Design the foot of a hand lever. It turns on a fixed bracket and shifts the spool of a hydraulic valve, on a portable machine used in rain.

Everything is measured from the pivot, with the lever upright:

- The bracket is a tongue 10 mm wide with a 5.1 mm cross hole at the pivot.
- The spool's 9.92 mm stem runs front to rear, 11 mm above. It has a 4.1 mm cross slot for a pin.
- Two plain hardened dowels are chosen: 5 x 30 mm for the pivot, 4 x 24 mm for the spool.
- A 10 mm steel rod rises from the fork to the grip, whose middle is at 157 mm.
- A switch stands in front, 8 mm to either side of the stem's axis. It starts 43 mm up and ends 14 mm ahead of the pivot.
- A block lies 11 mm below.
- A second block stands in front on the right, 23 mm from the stem's axis. It rises to 91 mm and ends 20 mm ahead of the pivot.

The lever swings 18.5° each way. Normal hand force is 15 N, but reckon with 150 N. 1,200 are needed each year.

Leaning 18.5° forward, a rod in the middle would hit the switch. Its hole is therefore 16 mm to the right, where the rod passes the switch with 3 mm to spare and the second block with 2 mm. The top of the leaning fork stays 2.5 mm behind that block.

That makes one cheek thick, 18.9 mm, and the other 6.9 mm. Both dowels go in through the thin cheek and are pressed into the thick one, so no clips are needed and only their ground faces run in tongue and stem.

The slot is 10.2 mm wide, open below, and ends 22 mm above the pivot. The tilted stem reaches about 19 mm there.

The rod enters 15 mm deep and has a 3 mm cross pin 10 mm below the top. With 150 N on the grip, the cheek bends at 38 MPa at the foot of this hole (20.9 N m over 547 mm³), which is light work for C45.

The fork is a 41 mm length of bright flat bar, 36 x 14 mm, so only the slot has to be milled. The seats of rod and dowels are reamed in a jig, and the fork is zinc plated against rain.

The part in CadQuery (millimetres):

```python
"""Lever fork. The pivot is X. Two plain dowels pass the thin cheek and are pressed into the thick one, so that only their ground faces run in tongue and spool."""

import cadquery as cq

POINT = 0.3  # length of a 118 degree drill's point, in diameters
TONGUE_W = 10
LEVER_X = 16
LEVER_ARM = 11
PIVOT_PIN_D = 5
SPOOL_PIN_D = 4
FORK_LEFT, FORK_W, FORK_T, FORK_H = -12, 36, 14, 34
PIN_GRIP = 0.02
ROD_D = 10
ROD_SEAT = 15
ROD_PIN = 3
ROD_PIN_DOWN = 10

FORK_SLOT = (4 * LEVER_ARM, TONGUE_W + 0.2)
FORK_PINS = [(PIVOT_PIN_D, 0), (SPOOL_PIN_D, LEVER_ARM)]  # diameter, height

part = (
    cq.Workplane("XY", origin=(FORK_LEFT, 0, -FORK_T / 2))
    .box(FORK_W, FORK_T, FORK_H + FORK_T / 2, centered=(False, True, False))
    .cut(cq.Workplane("XZ").slot2D(*FORK_SLOT, angle=90).extrude(FORK_T, both=True))
)

for d, z in FORK_PINS:
    mouth = cq.Workplane("YZ", origin=(FORK_LEFT, 0, z))
    # press seat of the pin
    part = part.cut(mouth.circle((d - PIN_GRIP) / 2).extrude(FORK_W + 0.5))
    # guide of the pin
    part = part.cut(mouth.circle(d / 2).extrude(-FORK_LEFT))

# lever rod: a reamed seat, with the core hole running on to the drill's point
rod_core = ROD_D - 0.2
rod_depth = ROD_SEAT + 1
core_depth = rod_depth + 0.5
lever_rod = (
    cq.Workplane("XZ", origin=(LEVER_X, 0, FORK_H))
    .polyline([
        (0, 0),
        (ROD_D / 2, 0),
        (ROD_D / 2, -rod_depth),
        (rod_core / 2, -rod_depth),
        (rod_core / 2, -core_depth),
        (0, -core_depth - POINT * rod_core),
    ])
    .close()
    .revolve(360, (0, 0, 0), (0, 1, 0))
)

rod_pin = (
    cq.Workplane("XZ", origin=(LEVER_X, 0, FORK_H - ROD_PIN_DOWN))
    .circle(ROD_PIN / 2)
    .extrude(FORK_T, both=True)
)

result = part.cut(lever_rod).cut(rod_pin)
```
